- Locks a server's sliding rail when it is fully drawn out, against both falling out and running back. A finger in front of the rack must release it, with 25 N at most.
- Positions are at full draw, from the front post's outer face.
- It is carried on the sliding rail's floor, 21.5 mm wide, with its fixing points on the centre line at 42.2 and 50.2 mm. The floor runs on forwards beneath it.
- The fixed rail's web is 1.2 mm thick, its inner face 3.6 mm above that floor. It has an opening 18 mm wide from 3.2 to 14 mm, widened to 25 mm from 3.2 to 9.2 mm. The rail's front flange ends 3 mm ahead of the post, with pads to 4.7 mm.
- Between strokes the catch rubs along the web.
- Forces along the rail: 150 N outwards, 103 N inwards.
- Quantity: 120,000 a year.

The lock must act both ways, so the leaf carries two teeth with square faces front and rear. They are 5 mm long in the 6 mm notches. Their front faces are 39 mm ahead of the first fixing point, which puts them at 3.2 mm at full draw.

The leaf is hard 301 strip, 0.8 mm thick, stamped in a progressive die and tumbled. It is 10.5 mm wide where it flexes, and widens to a 16 mm tongue that reaches about 11 mm ahead of the pads. There a finger can press it, with about 10 N.

The leaf's root is bent by 5.5° when free, and the web presses it to about 1.5° while the teeth ride there. With a free bend of only 1.5°, the teeth would end about 0.05 mm below the web's inner face and never enter the notches, so the lock would fail. The bend starts 2.5 mm ahead of the first fixing point: from 3 mm, its length would put the teeth 0.5 mm too far forward.

The teeth are bent up from the tongue's edges. Ramps of 1.2 x 0.7 mm above the square faces lead them under the web when the leaf is pressed. Two flush rivets, 8 mm apart, keep the catch from turning. The teeth bear on about 1.7 mm² of the notch edges, so 150 N gives some 88 MPa there.

The model, in FreeCAD:

```python
"""Catch. Its two teeth are led in by the flange's bend, ride on the outer member's web, and spring into the window's notches.

There they lock the rail both ways, so that a push from the side is borne along the two rails and doesn't bend them.
The tongue then seats under the web's front edge and stands ahead of the flange: pressed, it lets the server go in or come out.

Origin at the first rivet, on the sliding rail's floor; y runs back, z towards the web. At full draw the post's outer face is at y = -42.2.
Drawn free: while it rides on the web, its root is pressed to about 1.5 degrees."""

import FreeCAD as App
import Part
from FreeCAD import Vector

LEAF_END = 5
FLUSH_HOLE = 2.5
CATCH_T = 0.8
CATCH_W = 10.5
CATCH_L = 55
TONGUE_W = 16
TONGUE_R = 2.5
CATCH_RIVETS = [(0, 0), (0, 8)]
CATCH_ROOT = 2.5
CATCH_BEND = (5.5, 8 * CATCH_T)  # free, so that the teeth spring into the notches
CATCH_ARM = [(CATCH_W / 2, 0), (CATCH_W / 2, -14), (TONGUE_W / 2, -20)]  # narrow where it flexes
TOOTH_AT, TOOTH_L, TOOTH = 36, 5, [(50, 4 * CATCH_T), 0.9]
RAMP_L, RAMP_H = 1.2, 0.7  # above each locking face: they lead the teeth of the pressed leaf under the web

end, outside = CATCH_RIVETS[-1][1] + LEAF_END, CATCH_BEND[1] + CATCH_T


def polygon_face(points):
    return Part.Face(Part.makePolygon([Vector(*p) for p in points + points[:1]]))


def round_corners(plate, y):
    """Round the flat plate's upright edges at y."""
    edges = [
        e for e in plate.Edges
        if abs(e.CenterOfMass.z - CATCH_T / 2) < 1e-5 and abs(e.CenterOfMass.y - y) < 1e-5
    ]
    return plate.makeFillet(TONGUE_R, edges)


# flat leaf with the rivet holes
leaf = Part.makeBox(CATCH_W, end + CATCH_ROOT, CATCH_T, Vector(-CATCH_W / 2, -CATCH_ROOT, 0))
leaf = round_corners(leaf, end)
for x, y in CATCH_RIVETS:
    leaf = leaf.cut(Part.makeCylinder(FLUSH_HOLE / 2, CATCH_T + 2, Vector(x, y, -1)))

bend = polygon_face([
    (-CATCH_W / 2, -CATCH_ROOT, 0),
    (CATCH_W / 2, -CATCH_ROOT, 0),
    (CATCH_W / 2, -CATCH_ROOT, CATCH_T),
    (-CATCH_W / 2, -CATCH_ROOT, CATCH_T),
]).revolve(Vector(0, -CATCH_ROOT, outside), Vector(-1, 0, 0), CATCH_BEND[0])

# arm and tongue, drawn flat
side = CATCH_ARM + [(TONGUE_W / 2, -CATCH_L)]
arm = polygon_face(side + [(-x, y) for x, y in reversed(side)]).extrude(Vector(0, 0, CATCH_T))
arm = round_corners(arm, -CATCH_L)

# tooth: a bend up from the tongue's side, then a straight tip with a ramp at each end
(tooth_angle, tooth_r), tip = TOOTH
root, tooth_outside = TONGUE_W / 2, tooth_r + CATCH_T
front, back = -TOOTH_AT, TOOTH_L - TOOTH_AT
tooth_centre, tooth_axis = Vector(root, 0, tooth_outside), Vector(0, -1, 0)
tooth_bend = polygon_face([
    (root, front, 0),
    (root, back, 0),
    (root, back, CATCH_T),
    (root, front, CATCH_T),
]).revolve(tooth_centre, tooth_axis, tooth_angle)
tooth_tip = polygon_face([
    (root, front),
    (root + tip - RAMP_H, front),
    (root + tip, front + RAMP_L),
    (root + tip, back - RAMP_L),
    (root + tip - RAMP_H, back),
    (root, back),
]).extrude(Vector(0, 0, CATCH_T)).rotated(tooth_centre, tooth_axis, tooth_angle)
tooth = tooth_bend.fuse(tooth_tip)

# the arm goes on from the end of the leaf's bend
arm = arm.multiFuse([tooth, tooth.mirror(Vector(0, 0, 0), Vector(1, 0, 0))])
arm = arm.translated(Vector(0, -CATCH_ROOT, 0))
arm = arm.rotated(Vector(0, -CATCH_ROOT, outside), Vector(1, 0, 0), -CATCH_BEND[0])

result = leaf.multiFuse([bend, arm]).removeSplitter()
Part.show(result)
```
